A gripper lifts cuts of meat from a flat belt between two upright forks. Each fork needs a foot that goes under the cut; both feet are the same piece, turned to face each other.

- Datum: the fork's gripping face, at its lower end.
- The fork ends in two tines, each 14 mm wide and at least 9.5 mm thick, whose outer faces lie up to 43.5 mm from the middle.
- The forks close to 34.5 mm between their faces, and the feet must not touch then.
- With the forks 234 mm apart, at least 165 mm must stay free between the feet.
- The feet carry 36 kg at up to 2 g, 353 N each.
- They slide along the belt, under the meat, and must not cut it.
- Direct food contact; washed daily. 600 a year.

Each foot has three claws that reach 30 mm under the cut. That leaves 174 mm free when the forks are open. Closed, the claws of both feet would collide, so they are set a quarter of their 29 mm pitch off centre. On the turned foot they fall into the gaps, with about 4 mm between flanks and 1.5 mm between each tip and the other foot's heel.

A claw narrows from 13.7 mm, where the radii at its root end, to 6 mm at its tip. It carries 353 / 3 = 118 N; at the very tip, 24.5 mm from the end of the radii, this gives 56 MPa there, in 4.76 mm of stainless 304, and about 94 MPa in the bevel, 3 mm behind the edge. The five inside corners at the claws' roots have a radius of 3 mm: in sharp ones meat would lodge, and cracks would start there. Beside the radii at least 9.4 mm of each gap's floor stays straight, so the other foot's 6 mm tips keep their 1.5 mm.

The underside is flat and lies on the belt. On top, each claw slopes at 15° down to a 1 mm edge, thin enough to slide under meat and too blunt to cut it.

The foot is laser-cut, its bevels are ground, and it is tumbled last, so that no burr is left to cut the meat. Its heel reaches 9.5 mm back under the tines and is welded to them.

The model, in build123d:

```python
"""Jaw foot. z = 0 is its underside; the fork's lower end stands on its top, at z = FOOT_T."""

import math
from build123d import *

CUT = Mode.SUBTRACT
AXES = {"x": Vector(1, 0, 0), "y": Vector(0, 1, 0), "z": Vector(0, 0, 1)}


def on(axis, level):
    """The plane across an axis. Its points are (y, z), (x, z) or (x, y)."""
    return {"x": Plane.YZ.offset(level), "y": Plane.XZ.offset(-level), "z": Plane.XY.offset(level)}[axis]


def polar(r, angle, centre=(0, 0)):
    return centre[0] + r * math.cos(math.radians(angle)), centre[1] + r * math.sin(math.radians(angle))


JAW_T = 9.53
FOOT_T, FOOT_HEEL, CLAWS, CLAW_PITCH, CLAW_REACH, CLAW_BEVEL, CLAW_EDGE = 4.76, 3, 3, 29, 30, 15, 1  # a foot under each fork, whose claws go under the cut
CLAW_ROOT_R = 3  # of the inside corners between the claws, so that they wash clean and don't crack


def outline(points, r=0):
    """A polygon with round corners: r, or the third number of a point."""
    face = Face(Wire.make_polygon([p[:2] for p in points]))
    for p in points:
        if radius := p[2] if len(p) > 2 else r:
            face = face.fillet_2d(radius, [face.vertices().sort_by_distance((*p[:2], 0))[0]])
    return face


def pad(axis, low, high, sketch, mode=Mode.ADD):
    return extrude(on(axis, min(low, high)) * sketch, abs(high - low), dir=AXES[axis], mode=mode)


def pocket(axis, low, high, sketch):
    return pad(axis, low, high, sketch, CUT)


FOOT_HALF = CLAWS * CLAW_PITCH / 2


def jaw_foot_shape():
    """The fork's face lies at v = 0. The claws stand off centre, so that those of the other foot pass between them."""
    middles = [FOOT_HALF - (k + 0.25) * CLAW_PITCH for k in range(CLAWS)]
    claws = [p for u in middles for p in ((u + CLAW_PITCH / 4, FOOT_HEEL, CLAW_ROOT_R * (u < middles[0])), (u + 3, CLAW_REACH, 2), (u - 3, CLAW_REACH, 2),
                                          (u - CLAW_PITCH / 4, FOOT_HEEL, CLAW_ROOT_R))]  # the first claw's outer flank runs on from the foot's side
    return outline([(-FOOT_HALF, FOOT_HEEL, 0), (-FOOT_HALF, -JAW_T, 0), (FOOT_HALF, -JAW_T, 0), *claws])


edge = (CLAW_REACH, CLAW_EDGE)
with BuildPart() as foot:
    pad("z", 0, FOOT_T, jaw_foot_shape())
    pocket("x", -FOOT_HALF, FOOT_HALF, outline([edge, (CLAW_REACH, 2 * FOOT_T), polar(CLAW_REACH, 180 - CLAW_BEVEL, edge)]))

result = foot.part
```
